- Insulates one side of a stator tooth from its coil, in a motor on a 400 V supply. The coil's heat must pass through it into the iron.
- Datum: the tooth's centre line as x, from the motor's axis.
- Tooth flank at y = 7.5, from x = 59.3 to 73. At 59.3 the shoe leans 20° toward the axis and ends at y = 12.5. At x = 73 the slot's floor runs square to the flank; the slot's middle is at y = 19.6.
- Inner corners have 0.5 mm radii.
- The stack is 75 long. Insulators at both ends carry the tooth's outline on, straight for 3 mm before it rounds over.
- Coil of 1.5 mm enamelled wire, wound tight, then varnished. About 130 °C.
- 240,000 a year.

Heat has to cross this piece, so it should be thin and lie flat on the iron. I choose 0.25 mm polyester film, die cut and folded twice over a hot former. A moulded liner would need a thicker wall and take room from the copper.

The length is 81 mm: 3 mm past each end of the stack, over the straight part of the insulators. No bare iron shows at the joint, and the film isn't forced round the insulator's curve.

One leg runs 6 mm along the shoe, 0.7 past its tip. The other covers 11.5 mm of the slot's floor and stops about 0.6 short of the middle, which leaves room for the neighbouring tooth's liner. The folds follow the slot's 0.5 mm corners.

130 °C is the usual class limit of polyester film, so a heat run has to confirm it.

The part in build123d (millimetres):

```python
"""Slot liner."""

import math
from build123d import *

STACK_L = 75
TOOTH_W = 15
YOKE_X = 73
SHOE_X = 59.3
SHOE_ANGLE = 20
SLOT_R = 0.5
FILM_T, FILM_BACK, FILM_LIP, FILM_OVER = 0.25, 11.5, 6, 3  # a liner laps both end insulators at shoe, flank and yoke
FILM_L = STACK_L + 2 * FILM_OVER


def polar(r, angle):
    return r * math.cos(math.radians(angle)), r * math.sin(math.radians(angle))


def lean(length, angle):
    return length * math.tan(math.radians(angle))


def profile(*corners, plane=Plane.XZ):
    """A closed sketch; a third number rounds that corner."""
    with BuildSketch(plane) as sketch:
        with BuildLine():
            Polyline(*[c[:2] for c in corners], close=True)
        make_face()
        for x, y, radius in (c for c in corners if len(c) == 3):
            fillet(sketch.vertices().sort_by_distance((x, y))[0], radius)
    return sketch.sketch


flank, t = TOOTH_W / 2, FILM_T
lip = Vector(SHOE_X, flank) + Vector(polar(FILM_LIP, 90 + SHOE_ANGLE))
edge = lip + Vector(polar(t, SHOE_ANGLE))
with BuildPart() as part:
    extrude(profile((lip.X, lip.Y), (SHOE_X, flank, SLOT_R), (YOKE_X, flank, SLOT_R), (YOKE_X, flank + FILM_BACK), (YOKE_X - t, flank + FILM_BACK),
                    (YOKE_X - t, flank + t, SLOT_R - t), (SHOE_X + lean(t, 45 - SHOE_ANGLE / 2), flank + t, SLOT_R - t), (edge.X, edge.Y), plane=Plane.XY),
            FILM_L / 2, both=True)

result = part.part
```
